- Drives the linkage of an air gripper: 3.0 mm stroke, 6.9 bar on either side.
- Datum: the rod's rear end; forward is positive.
- Cylinder: 22.2 mm bore in anodised aluminium. In the open position its floor stops the piston at 15.7 mm. Air enters through a 2.5 mm hole in that floor, 8.7 mm from the axis.
- Rod guide: bronze bush, 8.0 mm bore, 6 mm long. The rod enters from the front through a 7.5 × 1.5 O-ring.
- In the closed position an M5 stop screw meets the crown at 23.7 mm.
- Linkage head: sits on the rod's end in an 8.0 mm pilot, held by an M4 screw that reaches 7.4 mm into the rod.
- Loads: 267 N rearward, 233 N forward, and up to 650 N sideways at the head.
- Quantity: 400 a year.

Rod and piston are one piece of 303 stainless, turned in one chucking so that they run true. The rod is then ground to 7.985 mm, which leaves 0.015 mm of play in the bush.

The side load must not press steel on the anodised bore. The lands are therefore 21.9 mm across, 0.15 mm clear a side, and a PTFE wear band in the front groove does the guiding. The groove behind it takes an 18.5 × 2 O-ring with 12.5 % squeeze.

A hub 14 mm across and 0.3 mm high meets the cylinder floor. It leaves the air hole open, so pressure reaches the piston at once.

The rod's end tapers to 7.1 mm, smaller than the free O-ring, and enters it without cutting. The M4 thread is 8.5 mm deep. Two holes in the crown take a pin spanner, which holds the piston while the head screw is tightened.

The part in CadQuery (millimetres):

```python
"""Piston."""

from math import radians, tan
import cadquery as cq

M4 = (4, 0.7)
DRILL_POINT = 140
EDGE = 0.3  # edge breaks and lead-ins
ROD_D = 7.985
ROD_LEAD = (0.45, 1.3)
PISTON_D, PISTON_L, PISTON_LAND = 21.9, 23.7, 0.85  # its lands stand clear of the bore
HUB_D, HUB_H = 14.0, 0.3  # lets the air in under the piston
ROD_THREAD, ROD_DRILL = 8.5, 10.5
SPANNER_D, SPANNER_R, SPANNER_DEPTH = 2.5, 6.5, 2.5
PISTON_GROOVE_D = 18.7
PISTON_GROOVE_W = 2.65
BAND_D = 22.17
BAND_T = 1.5
BAND_GROOVE_W = 2.5
BAND_GROOVE_D = BAND_D - 2 * BAND_T
PISTON_T = 3 * PISTON_LAND + PISTON_GROOVE_W + BAND_GROOVE_W
PISTON_GROOVE_Z = PISTON_L - PISTON_T + PISTON_LAND + PISTON_GROOVE_W / 2
BAND_Z = PISTON_L - PISTON_LAND - BAND_GROOVE_W / 2
HUB_Z = PISTON_L - PISTON_T - HUB_H


def point(d):
    """Length of a drill's point."""
    return d / 2 / tan(radians(DRILL_POINT / 2))


def core(thread):
    """Tap drill."""
    return thread[0] - thread[1]


def half_section(points):
    """The half section through (radius, z) points, to be revolved about z."""
    return cq.Workplane("XZ").polyline(points).close()


def drilling(*steps, mouth=EDGE):
    """The room of a blind hole below z = 0: steps of (diameter, depth), a chamfered mouth and the drill's point."""
    points, top = [(0, 0)] + [(steps[0][0] / 2 + mouth, 0)] * (mouth > 0), mouth
    for d, depth in steps:
        points += [(d / 2, -top), (d / 2, -depth)]
        top = depth
    points.append((0, -top - point(steps[-1][0])))
    return half_section(points).revolve(360, (0, 0, 0), (0, 1, 0))


def tapping(thread, thread_depth, drill_depth, mouth=EDGE):
    return drilling((thread[0], thread_depth), (core(thread), drill_depth), mouth=mouth)


def groove_profile(rim_d, floor_d, z, width):
    """The corners of an outside groove about height z, from its rear flank to its front one."""
    return [(rim_d / 2, z - width / 2), (floor_d / 2, z - width / 2), (floor_d / 2, z + width / 2), (rim_d / 2, z + width / 2)]


r, rod, under = PISTON_D / 2, ROD_D / 2, PISTON_L - PISTON_T
piston = half_section([
    (0, 0), (rod - ROD_LEAD[0], 0), (rod, ROD_LEAD[1]), (rod, HUB_Z), (HUB_D / 2, HUB_Z), (HUB_D / 2, under), (r - EDGE, under), (r, under + EDGE),
    *groove_profile(PISTON_D, PISTON_GROOVE_D, PISTON_GROOVE_Z, PISTON_GROOVE_W), *groove_profile(PISTON_D, BAND_GROOVE_D, BAND_Z, BAND_GROOVE_W),
    (r, PISTON_L - EDGE), (r - EDGE, PISTON_L), (0, PISTON_L)]).revolve(360, (0, 0, 0), (0, 1, 0))
piston = piston.cut(tapping(M4, ROD_THREAD, ROD_DRILL).rotate((0, 0, 0), (1, 0, 0), 180))
# a pin spanner holds it here while the head screw is tightened
for x in (SPANNER_R, -SPANNER_R):
    piston = piston.cut(drilling((SPANNER_D, SPANNER_DEPTH), mouth=0).translate((x, 0, PISTON_L)))

result = piston
```
